Air for cooling rice has to get from a blower, through a steel wall and a plastic cover, into a turning chamber in front. Design the piece that leads it; 500 a year.

Zero is the wall's rear face, at the middle of its opening.
- Wall: 2.5 mm thick, opening 62.6 × 26.6 mm, with M4 nuts 42 mm to the left and right.
- Cover: its skin lies 10 to 13 mm ahead, opening 64 × 28 mm.
- Turning beam: passes 21 mm ahead; keep at least 4 mm away.
- Blower outlet: 60 × 32 mm outside, its end 37 mm behind zero and its middle 12 mm higher than the wall's opening. The blower hangs on rubber and moves a little, so there must be no hard contact.

The pressure is only 300 Pa. With the front parts off, a finger must not get in through the mouth. The air touches food, so it mustn't pick up rust or paint.

The duct changes height, width and level within 29 mm and has bars across its mouth. A moulding tool for that would need cores from both ends, which 500 a year hardly repays. Printed in nylon powder it needs no tool and no supports, and PA12 neither rusts nor flakes.

The mouth is 62 × 26 mm outside, with 2 mm walls. It passes the wall with 0.3 mm all round and ends 15 mm ahead, 2 mm outside the cover and 6 mm from the beam.

A 3 mm flange, 96 × 34 mm, sits on the wall's rear face, with two 4.5 mm holes for the M4 screws. Behind it the duct rises 12 mm to a socket of 62 × 34 mm inside. The blower's outlet enters this by 5 mm with 1 mm all round, room for a soft foam strip.

Six bars, 1.5 mm thick, divide the mouth into gaps of 7 mm. They stop a finger and take about a sixth of the area.

The part in CadQuery (millimetres):

```python
"""Nozzle. Leads the blower's air through wall and cover; the bars in its mouth keep fingers out.

Drawn where it sits in the machine: the brief's zero is at x = 0, y = 13, z = 530; y runs to the rear and z up.
"""

import cadquery as cq

CLEAR = {3: 3.4, 4: 4.5, 5: 5.5, 6: 6.6, 8: 9.0}
WALL_Y = 10.5
CHASSIS_T = 2.5
INSIDE_Y = WALL_Y + CHASSIS_T
BLOWER_Z = 542
BLOWER_H = 32
OUTLET_W = 60
OUTLET_Y = 50
NOZZLE_Z, NOZZLE_W, NOZZLE_H, NOZZLE_WALL, NOZZLE_SCREW, NOZZLE_TIP = 530, 62, 26, 2, 42, -2


def section(y, z, width, height, r):
    """A window with round corners, standing at y with its centre at height z."""
    window = cq.Sketch().rect(width, height).vertices().fillet(r)
    return window.moved(cq.Location(cq.Vector(0, z, -y)))


def duct(inset):
    """The air duct from mouth to socket, moved inward by inset."""
    mouth = (NOZZLE_Z, NOZZLE_W - 2 * inset, NOZZLE_H - 2 * inset, 4 - inset)
    socket = (BLOWER_Z, OUTLET_W + 2 + 2 * w - 2 * inset, BLOWER_H + 2 + 2 * w - 2 * inset, 3 - inset)
    stations = [(NOZZLE_TIP, mouth), (seat + 1, mouth), (OUTLET_Y - 4, socket), (OUTLET_Y + 5, socket)]
    return cq.Workplane("XZ").placeSketch(*[section(y, *window) for y, window in stations]).loft(ruled=True)


NOZZLE_SCREWS = [(x, NOZZLE_Z) for x in (-NOZZLE_SCREW, NOZZLE_SCREW)]

w, seat = NOZZLE_WALL, INSIDE_Y + 3

flange = (
    cq.Workplane("XZ", origin=(0, seat, NOZZLE_Z))
    .rect(2 * NOZZLE_SCREW + 12, NOZZLE_H + 8)
    .extrude(seat - INSIDE_Y)
    .edges("|Y")
    .fillet(5)
)
bars = (
    cq.Workplane("XY", origin=(0, NOZZLE_TIP + 4, NOZZLE_Z))
    .rarray(8.5, 1, 6, 1)
    .box(1.5, 8, NOZZLE_H - w)
)
screw_holes = (
    cq.Workplane("XZ", origin=(0, INSIDE_Y, 0))
    .pushPoints(NOZZLE_SCREWS)
    .circle(CLEAR[4] / 2)
    .extrude(-3)
)

result = flange.union(duct(0)).cut(duct(w)).union(bars).cut(screw_holes)
```
